Two of these plates, 76 mm apart, carry a swinging claw that keeps a die from rolling off a cart's deck. Measure from the claw's pivot, a hardened pin of 20 mm that is pressed in. A deck beam's top lies 85 mm below it and reaches from 225 to 125 mm inboard, with its corners rounded to 16 mm. The deck's side plate stands 210 mm outboard, and the deck's cover begins 24 mm above. The actuator's pin, 10 mm and also pressed in, sits 150 mm outboard and 43.5 mm down. A bar 40 mm wide and 10 mm thick joins the plates; its middle is 62 mm inboard and 17 mm up, and it ends the claw's upward swing.

The claw pulls or pushes across the deck with 4.2 kN, the actuator with 900 N. 24 plates a year.

The space between beam top and cover is 109 mm, and I fill it. The plate is then a plain rectangle, 400 x 109 mm, that stands on the beam's flat top for 49 mm, butts against the side plate and needs no brackets. Both ends are welded. Near its top edge it also supports the joining bar over its full thickness.

With 12 mm of S355, each plate takes 2.1 kN at the pivot, or 2,100 / (20 x 12) = 9 MPa in the hole. The thickness serves the pins: it gives the press fit enough length to hold them square.

The blank is laser-cut. The two pin holes are reamed slightly small, 19.97 and 9.97 mm, so both pins stay put. Cheeks of a pair should be reamed together, or the claw will bind. There is 14 mm of steel above the pivot hole.

The part in CadQuery (millimetres):

```python
"""Stop cheek."""

import math
import cadquery as cq

DOWEL_PRESS = 0.03
WIDTH = 2100
PLATE_T = 12
HIGH_Z = 460
ROLLER_D = 100
HIGH_TRACK = (70, 25)
DECK_TOP, DECK_EDGE, DECK_PLATE_T, SKIRT_T = 750, 300, 6, 10
TRIP_EDGE = (15, 20)
SKIRT_Z = (DECK_TOP - DECK_EDGE + TRIP_EDGE[1], DECK_TOP - DECK_PLATE_T)
DECK_BEAM = (100, 100, 8)
DECK_BEAM_BOTTOM = HIGH_Z + ROLLER_D / 2 + HIGH_TRACK[1]
DECK_BEAM_TOP = DECK_BEAM_BOTTOM + DECK_BEAM[1]
DECK_X = WIDTH / 2 - SKIRT_T
CHEEK_GAP = 76
DOWEL = (20, CHEEK_GAP + 2 * PLATE_T)
STOP_X = 830
STOP_CHEEK_X = 640
CLAW_Z = 720
CLAW_SWING = 30
CLAW_TAIL = 45
TAIL_PIN = (CLAW_TAIL * math.sin(math.radians(CLAW_SWING / 2)), -CLAW_TAIL * math.cos(math.radians(CLAW_SWING / 2)))
ANCHOR_X = -150
ACTUATOR_PIN = 10
DOWEL_HOLE, ACTUATOR_PIN_HOLE = (d - DOWEL_PRESS for d in (DOWEL[0], ACTUATOR_PIN))  # undersize reamers


def area(wp, u0, u1, v0, v1):
    return wp.moveTo((u0 + u1) / 2, (v0 + v1) / 2).rect(abs(u1 - u0), abs(v1 - v0))


cheek = (
    area(
        cq.Workplane("XZ"),
        STOP_CHEEK_X - STOP_X, DECK_X - STOP_X, DECK_BEAM_TOP - CLAW_Z, SKIRT_Z[1] - CLAW_Z,
    )
    .moveTo(0, 0).circle(DOWEL_HOLE / 2)
    .moveTo(-ANCHOR_X, TAIL_PIN[1]).circle(ACTUATOR_PIN_HOLE / 2)
    .extrude(PLATE_T / 2, both=True)
)

result = cheek
```
